Each of a gripper's two jaws is carried by a slide in an anodised aluminium guide; 800 slides a year. Datum: jaw axis at the slide's outer face, x outward. The guide has grooves 28 mm wide at heights -10.8 to -8.3, -5 to 5 and 8.3 to 10.8 mm, a 20 mm channel between them and a ceiling at 17.7 mm. It ends at x = -0.5 mm closed and -13.5 mm open, with room only 11.8 mm up beyond it. The other slide's half begins at x = -50.5 mm. There, at height -10.3 mm, lies the origin of a 45 degree wedge, whose hook is 14 mm wide on a neck of at most 8.5 mm, with faces 20.06 and 24.44 mm away, square to the slope. Inside the neck the wedge's core is 14 mm wide, out to 15 mm on the same measure. A 10 mm screw head passes down the same centre line. The outer jaw takes M6 screws at y = ±9 and 4 mm dowels at z = ±6. Fingers load it with 733 N, 100 mm above the axis.

The finger load makes 73 N m, and the guide feels it most when open. A slide 50 mm long then has 35 mm still bearing. Three ribs a side give six strips 3.96 mm wide, so the pressure is 6 x 73,300/(23.8 x 35²) = 15 MPa; one rib a side would see three times that.

I mill the slide from 16MnCr5, case harden it and grind the ribs to 0.08 mm of play. To spare the anodising, each rib runs out in a ramp 1.5 mm long, and the sole in a chamfer. Pockets 2 mm deep across the ribs hold grease and add about a tenth to the pressure.

The sloping T-slot is 14.3 mm wide for the hook and 8.8 mm between its lips, which are 4.5 mm thick. The body is 18.5 mm wide, leaving 2.1 mm beside the hook. The upper part is cut back 20 mm from the outer face, enough to stay inside the guide when open. A round notch in the nose lets the screw head down.

The part in build123d (millimetres):

```python
"""Inner jaw. Origin on the jaw axis in the outer face."""

import math
from collections import namedtuple
from build123d import *

Thread = namedtuple("Thread", "d pitch depth drilled")  # depths of the tap's tip, three pitches or more past the screw's, and of the core hole
Bore = namedtuple("Bore", "d depth")
UP = (0, 0, 1)
RIGHT = (1, 0, 0)
ON_FLOOR = (Align.CENTER, Align.CENTER, Align.MIN)
HANGING = (Align.CENTER, Align.CENTER, Align.MAX)
SIDES = (1, -1)
BODY_L = 100
EDGE, LEAD = 0.4, 0.3  # broken edges; lead-in of holes and spigots
AXIS_Z = 72.3  # jaw axis
FLOOR_Z = 61.5
RAIL_W = 28
RAIL_PLAY = 0.08
RAIL_H, RIB_T, RIB_GAP = 2 * (AXIS_Z - FLOOR_Z), 2.5, 3.3  # the outer ribs' thickness, and their distance from the middle one
SLIDE_L, SLIDE_W, SLIDE_TOP_Z, SLIDE_STEP_L = 50, 18.5, 89.5, 20  # its low end leaves the guide as the jaw opens
RAMP_L, RAMP_H = 1.5, 0.4
ROOT_R, ROOT_W, ROOT_H = 0.5, 0.6, 0.15  # roots of the ribs keep their radius, and stay unground
GREASE_X, GREASE_D, GREASE_DEPTH = (-20, -34), 8, 2  # pockets through the ribs, open to every bearing face
WEDGE_Z = 62
WEDGE_W = 14
WEDGE_H = 17
NECK_W = 8.5
SLOPE = 45  # of the hooks: 1 mm of jaw travel for 1 mm of wedge travel
LIP_N = 15.5
HOOK_N = 20
BACK_N = 24.5
SIDE_PLAY = 0.3
NOSE_NOTCH = Bore(11, SLIDE_TOP_Z - WEDGE_Z - WEDGE_H)  # lets the wedge screw's head down between the closed jaws
JAW_ROOM = 0.5  # from the guide's end to the slide's outer face when closed
JAW_X = BODY_L / 2 + JAW_ROOM  # from the gripper's middle to the slide's outer face when closed
JAW_SCREW_Y = 9
JAW_THREAD = Thread(6, 1, 13, 15)  # in the inner jaw
JAW_DOWEL_Z = 6
JAW_DOWELS = [(0, 0, k * JAW_DOWEL_Z) for k in SIDES]
DOWEL_IN = 6
DOWEL_TIGHT = 3.99
REAM_STOCK, REAM_ROOM = 0.2, 0.6  # a reamed hole is drilled so much smaller and deeper


def on_end(x, y, z):
    return [(x, j * y, z) for j in SIDES]


def ribs(play=0):
    """Underside and top of each rib of the guide, from the jaw axis."""
    outer = RAIL_H / 2
    middle = outer - RIB_T - RIB_GAP
    return [(low + play / 2, high - play / 2) for low, high in ((-outer, RIB_T - outer), (-middle, middle), (outer - RIB_T, outer))]


def bearing_faces():
    """Height of each face of the jaw's ribs, from the sole upward, and whether it looks up (1) or down (-1)."""
    return [(z, way) for rib in ribs(RAIL_PLAY) for z, way in zip(rib, (-1, 1))]


def hole(spots, out, d, depth, lead=0):
    """Holes that start at spots, on a face that looks toward out."""
    with Locations(*[Plane(spot, z_dir=out) for spot in spots]):
        Cylinder(d / 2, depth, align=HANGING, mode=Mode.SUBTRACT)
        if lead:
            Cone(d / 2, d / 2 + lead, lead, align=HANGING, mode=Mode.SUBTRACT)


def tapped(spots, out, thread, lead=0):
    hole(spots, out, thread.d - thread.pitch, thread.drilled)
    hole(spots, out, thread.d, thread.depth, lead)


def reamed(spots, out, d, depth, lead=LEAD):
    hole(spots, out, round(d - REAM_STOCK, 1), depth + REAM_ROOM)
    hole(spots, out, d, depth, lead)


def at_height(part, z):
    return part.edges().filter_by_position(Axis.Z, z - 0.001, z + 0.001).filter_by(Plane.XY)


def slope_plane(origin=(0, 0, 0), side=1):
    """Across a hook: y runs square to the slope, outward and up."""
    a = math.radians(SLOPE)
    return Plane(origin, x_dir=(0, side, 0), z_dir=(side * math.cos(a), 0, -math.sin(a)))


def band(low, high, width, across=0, mode=Mode.ADD):
    """A rectangle in the current sketch, between two heights."""
    with Locations((across, (low + high) / 2)):
        Rectangle(width, high - low, mode=mode)


WEDGE_IN_JAW = (-JAW_X, 0, WEDGE_Z - AXIS_Z)  # the wedge's origin as the closed inner jaw sees it

shoulder, flank = (RAIL_H - RAIL_PLAY) / 2, (RAIL_W - RAIL_PLAY) / 2
sole, top = -shoulder, SLIDE_TOP_Z - AXIS_Z
with BuildPart() as jaw:
    with BuildSketch(Plane.YZ) as section:
        band(sole, top, SLIDE_W)
        for low, high in ribs(RAIL_PLAY):
            band(low, high, 2 * flank)
            band(max(low - ROOT_H, sole), high + ROOT_H, SLIDE_W + 2 * ROOT_W)
        fillet([v for v in section.vertices() if math.isclose(abs(v.X), SLIDE_W / 2) and abs(v.Y) < shoulder + ROOT_R], ROOT_R)
    extrude(amount=-SLIDE_L)
    with Locations((0, 0, shoulder + ROOT_H + ROOT_R)):
        Box(2 * SLIDE_STEP_L, RAIL_W, RAIL_H, align=ON_FLOOR, mode=Mode.SUBTRACT)

    # Lead-ins and grease pockets of the ribs
    chamfer(at_height(jaw, sole), EDGE)
    with Locations(*on_end(-SLIDE_L, flank, sole), *on_end(0, flank, sole)):
        Box(EDGE * math.sqrt(2), EDGE * math.sqrt(2), RAIL_H, rotation=(0, 0, 45), align=ON_FLOOR, mode=Mode.SUBTRACT)
    for j in SIDES:
        with BuildSketch(Plane.XZ.offset(j * (SLIDE_W / 2 + ROOT_W))):
            for z, way in bearing_faces()[1:]:
                for x, inward in ((-SLIDE_L, 1), (0, -1)):
                    Polygon(*[(x, z), (x, z - way * RAMP_H), (x + inward * RAMP_L, z)][:: way * inward], align=None)
        extrude(amount=flank, dir=(0, -j, 0), mode=Mode.SUBTRACT)
    grease_y = (RAIL_W + GREASE_D) / 2 - GREASE_DEPTH
    hole([(x, j * grease_y, shoulder) for x in GREASE_X for j in SIDES], UP, GREASE_D, RAIL_H)

    with BuildSketch(slope_plane(WEDGE_IN_JAW)):
        band(0, LIP_N, WEDGE_W + SIDE_PLAY)
        band(LIP_N, HOOK_N, NECK_W + SIDE_PLAY)
        band(HOOK_N, BACK_N, WEDGE_W + SIDE_PLAY)
    extrude(amount=SLIDE_L, both=True, mode=Mode.SUBTRACT)
    hole([(-JAW_X, 0, top)], UP, *NOSE_NOTCH)

    tapped(on_end(0, JAW_SCREW_Y, 0), RIGHT, JAW_THREAD)
    reamed(JAW_DOWELS, RIGHT, DOWEL_TIGHT, DOWEL_IN)

result = jaw.part
```
